Background: three sealed batteries ride in an open-topped box on the left of a combat robot, under a separate lid. One box is needed a year.

From the middle of the box's underside, x forward, y left, z up:
- Batteries: end to end 453 long, 94 wide, 65 high, 6.6 kg. Allow 5 mm of foam below, and 2 mm of squeezed foam above and at each end. Their terminals face the right wall and need 18 mm there.
- Frame: two cross members take M6 screws from below at x -37 and 214, y ±32.
- Lid: four M5 screws from above.
- Socket: 16 wide, 37 high, 48 long. It lies inside the right wall at z 39.5, its mouth flush with the rear. Two M4 inserts face that wall, 24 mm from the mouth and 19 apart in height.
- Room: a ram at y -65 and a gearbox at y 65.
- A crash pushes the batteries endwise with 450 N.

One laser-cut blank of 2 mm sheet, folded up on four sides, makes the tray without welding. The corners stay open, so the bends do not run into each other.

It is 461 × 116 mm outside and 74 mm high, which fits the batteries, foam and terminal space. Only 7 mm is free beside each long wall, so the lid's flanges are on the end walls, where they turn out by 18 mm.

In a crash the batteries lean on an end wall. At its bend, 450 N × 36 mm over a width of 108 mm gives about 225 MPa without help from the lid. Mild steel would be at its limit, so the sheet is S355.

The sheet is too thin to tap, so the floor has four 8.7 mm holes and the flanges four 6.4 mm holes for clinch nuts. A notch in the rear wall, 0.5 mm clear of the socket, runs out into the open corner. Two 4.5 mm holes in the right wall take the socket's screws.

CAD program (build123d, mm):

```python
"""Left battery tray."""

from build123d import *

Y = Vector(0, 1, 0)
Z = Vector(0, 0, 1)
SIDES = (-1, 1)  # right, left
ON_BASE = (Align.CENTER, Align.CENTER, Align.MIN)
CLEAR = {3: 3.4, 4: 4.5, 5: 5.5, 6: 6.6, 8: 9}  # clearance holes
REAR_CROSS_X = -251
BATTERY = (151, 94, 65)  # 12 V 7 Ah, lying on its side
BOX_L = 461
BOX_W = 116
BOX_X = -214
SHEET = 2
SHEET_R = 2
BOX_LIP = 18
FLOOR_PAD = 5
LID_PAD = 3
LID_SQUEEZE = 1
BOX_H = SHEET + FLOOR_PAD + BATTERY[2] + LID_PAD - LID_SQUEEZE
BATTERY_Y = SHEET + (BATTERY[1] - BOX_W) / 2
BATTERY_Z = SHEET + FLOOR_PAD + BATTERY[2] / 2
CHANNEL = (BATTERY_Y + BATTERY[1] / 2, BOX_W / 2 - SHEET)  # between the batteries' poles and the inner wall
PLUG = (16, 37)
PLUG_Y, PLUG_PLAY = CHANNEL[1] - PLUG[0] / 2, 0.5
SOCKET_SCREWS = [(24 - BOX_L / 2, BATTERY_Z + j * 9.5) for j in SIDES]  # bought with a nylon patch, as liquid thread lock cracks the polycarbonate housing
BOX_SCREW_Y = 32
BOX_SCREWS = [(x - BOX_X, j * BOX_SCREW_Y) for x in (REAR_CROSS_X, 0) for j in SIDES]
LID_SCREWS = [(i * (BOX_L / 2 + 10), j * 28) for i in SIDES for j in SIDES]
CLINCH = {5: (6.4, 8.7, 2), 6: (8.7, 11, 4)}  # shank, body, height


def block(xs, ys, zs, radius=0, mode=Mode.ADD):
    """A box between those limits, with its upright edges rounded."""
    (x0, x1), (y0, y1), (z0, z1) = sorted(xs), sorted(ys), sorted(zs)
    with BuildSketch(Plane.XY.offset(z0)) as plan:
        with Locations(((x0 + x1) / 2, (y0 + y1) / 2)):
            RectangleRounded(x1 - x0, y1 - y0, radius) if radius else Rectangle(x1 - x0, y1 - y0)
    extrude(plan.sketch, z1 - z0, mode=mode)


def span(size, middle=0):
    return middle - size / 2, middle + size / 2


def rod(start, way, d, length, mode=Mode.ADD):
    with Locations(Plane(Vector(start), z_dir=way)):
        Cylinder(d / 2, length, align=ON_BASE, mode=mode)


def bore(start, way, d, length):
    rod(start, way, d, length, Mode.SUBTRACT)


def folded(plane, outline, inner_corners, outer_corners, width):
    """Extrudes a sheet-metal section, with its bends rounded."""
    with BuildSketch(plane) as section:
        Polygon(*outline, *[(-u, v) for u, v in outline[::-1]], align=None)
        for corners, radius in ((inner_corners, SHEET_R), (outer_corners, SHEET_R + SHEET)):
            fillet([section.vertices().sort_by_distance((s * outline[k][0], outline[k][1]))[0] for k in corners for s in SIDES], radius)
    extrude(section.sketch, width / 2, both=True)


def make_battery_tray():
    """The left tray's mirror image: here the socket lies against the wall toward +y, in a notch of the rear wall."""
    bend, w, end = SHEET_R + SHEET, BOX_W / 2, BOX_L / 2
    with BuildPart() as tray:
        folded(Plane.YZ, [(w, 0), (w, BOX_H), (w - SHEET, BOX_H), (w - SHEET, SHEET)], [3], [0], BOX_L - 2 * bend)
        folded(Plane.XZ, [(end, 0), (end, BOX_H - SHEET), (end + BOX_LIP, BOX_H - SHEET), (end + BOX_LIP, BOX_H), (end - SHEET, BOX_H), (end - SHEET, SHEET)],
               [1, 5], [0, 4], BOX_W - 2 * bend)
        for x, y in BOX_SCREWS:
            bore((x, y, 0), Z, CLINCH[6][0], SHEET)
        for x, y in LID_SCREWS:
            bore((x, y, BOX_H), -Z, CLINCH[5][0], SHEET)
        block((-end, SHEET - end), span(PLUG[0] + 2 * PLUG_PLAY, PLUG_Y), span(PLUG[1] + 2 * PLUG_PLAY, BATTERY_Z), mode=Mode.SUBTRACT)
        for x, z in SOCKET_SCREWS:
            bore((x, w, z), -Y, CLEAR[4], SHEET)
    return tray.part


with BuildPart() as tray:
    add(make_battery_tray())
    mirror(about=Plane.XZ, mode=Mode.REPLACE)

result = tray.part
```
